Design the frame round the touch screen of a laboratory hot plate. It covers the edge of the opening in the housing's sloped front, and it is the seat that the screen is pressed into from behind.

Take the screen's centre as datum.
- Screen: 106 x 68 mm, corners R3.5; 95 x 54 mm must stay visible. Its front face stands 1 mm proud of the panel's outer face.
- Foam gasket: in front of the screen, 3 mm thick, squeezed to 2.
- Panel: flat steel with a 108 x 70 mm opening. There is room for a frame of 280 x 110 mm.
- Screws: M3 from behind, on 140 x 50 mm, reaching 3 mm past the panel's outer face. None may show in front.

Fingers in thin gloves must reach the screen's edges. The front stays below 55 °C and is wiped with isopropanol. Quantity: 300 a year.

At 300 a year a mould doesn't pay, so the bezel is milled from ABS V0 sheet, back first, and then painted. It measures 170 x 98 x 10 mm.

The seat in the back is 107 x 69 mm, 0.5 mm clear of the screen on each side. Its depth of 3 mm is the 2 mm of squeezed foam plus the 1 mm by which the screen enters. Its corners are R3.5, which a 6 mm cutter can leave.

The 96.6 x 55.6 mm window has a 6.5 mm bevel that opens it towards the front, so a finger reaches the screen's edge. A straight land of 0.5 mm remains, instead of a feather edge. No cutter can leave sharp corners in the land, so they are R1, for a 2 mm cutter. In a window of just 95 x 54 mm the rounding would hide 0.4 mm of the picture's corners, and a screen that lies 0.5 mm off centre in its seat would lose 0.5 mm at an edge. The window is therefore 0.8 mm larger on each side: 0.3 for the rounding and 0.5 for the screen's play. The gasket's designer is asked for an opening of 98.6 x 57.6 mm, 1 mm clear of the window on each side, so that the foam stays out of sight. The outer edge has a 6 mm bevel and R9 corners.

Four blind holes, 4 mm wide and 6 deep, take M3 inserts from behind. They leave 4 mm of plastic in front, so no fastener shows.

The part in CadQuery (millimetres):

```python
"""Bezel."""

import cadquery as cq

BEZEL = (170, 98)
BEZEL_T = 10
BEZEL_R = 9
BEZEL_EDGE = 6
VIEW, VIEW_R, VIEW_BEVEL = (96.6, 55.6), 1, 6.5  # shows 95 x 54 wherever the screen lies in its seat
SCREEN_R = 3.5
SCREEN_SEAT = (107, 69)
SEAT_DEPTH = 3
BEZEL_SCREWS, INSERT_D, INSERT_HOLE = (140, 50), 4, 6
LOW = (True, True, False)

bezel = (
    cq.Workplane("XY")
    .box(*BEZEL, BEZEL_T, centered=LOW)
    .edges("|Z")
    .fillet(BEZEL_R)
    .faces(">Z")
    .edges()
    .chamfer(BEZEL_EDGE)
)
view = (
    cq.Workplane("XY")
    .box(*VIEW, BEZEL_T, centered=LOW)
    .edges("|Z")
    .fillet(VIEW_R)
)
bezel = (
    bezel.cut(view)
    .faces(">Z")
    .wires(cq.selectors.LengthNthSelector(0))
    .edges()
    .chamfer(VIEW_BEVEL)
)

seat = (
    cq.Workplane("XY")
    .box(*SCREEN_SEAT, SEAT_DEPTH, centered=LOW)
    .edges("|Z")
    .fillet(SCREEN_R)
)
inserts = (
    cq.Workplane("XY")
    .rarray(*BEZEL_SCREWS, 2, 2)
    .circle(INSERT_D / 2)
    .extrude(INSERT_HOLE)
)

result = bezel.cut(seat).cut(inserts)
```
